Each corner of an AGV has a warning light: an LED strip behind slots in the metal shell. This piece covers the slots from outside and spreads the light round the corner. 1,200 a year. Sizes are from the robot's centre and from the light's mid-height.
- Shell: 2 thick, with the LED strip against its inner face. Its end is bowed at a radius of 600 and stands 300 from the cross-centre at its middle; then come a straight of 6, a corner of 55 and a flat side 215 from the centre plane.
- Slots: 6 high. They run from 151 beside the centre plane, on the end, round the corner to 214 from the cross-centre, on the side, with a narrow web of shell between them.
- It is fixed to the shell's outer face.
- At the front corners a trim strip's upper edge lies 7 below mid-height; at the rear ones it lies 137 below.
- People must see it from ahead and from the side, without seeing single LEDs.
- Left and right corners should share one piece.

The light must show in two directions, so the lens is one strip that runs over both slots and round the corner. Opal acrylic, 2 thick, blurs the LEDs if they stand close together. It is laser-cut flat and bent hot over a form, which is far cheaper than a mould at 1,200 a year.

The LEDs lie only 2.2 behind the lens: 2 of shell and 0.2 of adhesive. At a common pitch of 8 or more they would still show as dots. To blend, they should stand no further apart than those 2.2. So the strip's designer is asked for a COB type with 480 LEDs a metre, which puts them 2.1 apart. The lens keeps its shape with it.

The lens is 12 high over slots of 6 and also reaches 3 beyond their ends. That lap of 3 all round is where it is glued, with 0.2 for the adhesive, and it keeps dust out. Downward it stops 1 above the trim at the front corners.

The shape is the same above and below its mid-height. Turned over, a right-hand lens becomes a left-hand one, so a single piece and a single bending form serve all four corners. It has no holes or clips, which would show through and start cracks in acrylic.

CAD program (FreeCAD, mm):

```python
"""Light lens."""

import FreeCAD as App
import Part
from FreeCAD import Vector
from math import asin, atan2, cos, hypot, sin

BODY_X, BODY_Y, BODY_BOW, BODY_CORNER = 300, 215, 600, 55
ROLL_FLAT = 6  # straight between a bow and a corner
GLUE = 0.2
LIGHT_H = 12
LIGHT_Y = 148
LIGHT_X = 211
LENS_T = 2


def plan_points(grow=0):
    """In the rear right quarter: the end of the bow, the start and the end of the corner, and the bow's last normal."""
    turn = asin((BODY_Y - BODY_CORNER) / hypot(BODY_BOW - BODY_CORNER, ROLL_FLAT)) - atan2(ROLL_FLAT, BODY_BOW - BODY_CORNER)
    out = Vector(cos(turn), sin(turn), 0)
    bow_end = Vector(BODY_X - BODY_BOW, 0, 0) + out * (BODY_BOW + grow)
    start = bow_end + Vector(-out.y, out.x, 0) * ROLL_FLAT
    return bow_end, start, start + (Vector(0, 1, 0) - out) * (BODY_CORNER + grow), out


def light_ends():
    """The two ends of the rear right light, and the outline's normals there."""
    out = Vector(cos(asin(LIGHT_Y / BODY_BOW)), LIGHT_Y / BODY_BOW, 0)
    return (Vector(BODY_X - BODY_BOW, 0, 0) + out * BODY_BOW, out), (Vector(LIGHT_X, BODY_Y, 0), Vector(0, 1, 0))


def arc(start, end, first, last, radius):
    """An arc between two points, given the outward normals there."""
    center = start - first * radius
    middle = center + (first + last).normalize() * radius
    return Part.Arc(start, middle, end).toShape()


def between(first, second, grow=0):
    """The stretch of the outline from one point with its normal to another, grown outward by grow."""
    (a, m), (b, n) = first, second
    a, b = a + m * grow, b + n * grow
    bow_end, start, end, out = plan_points(grow)
    edges = [
        arc(a, bow_end, m, out, BODY_BOW + grow),
        Part.LineSegment(bow_end, start).toShape(),
        arc(start, end, out, n, BODY_CORNER + grow),
        Part.LineSegment(end, b).toShape(),
    ]
    return edges, a, b


outer, outer_a, outer_b = between(*light_ends(), grow=GLUE + LENS_T)
inner, inner_a, inner_b = between(*light_ends(), grow=GLUE)

profile = Part.Wire(
    outer
    + [Part.LineSegment(outer_b, inner_b).toShape()]
    + inner[::-1]
    + [Part.LineSegment(inner_a, outer_a).toShape()]
)
face = Part.Face(profile)
face.translate(Vector(0, 0, -LIGHT_H / 2))

result = face.extrude(Vector(0, 0, LIGHT_H))
Part.show(result)
```
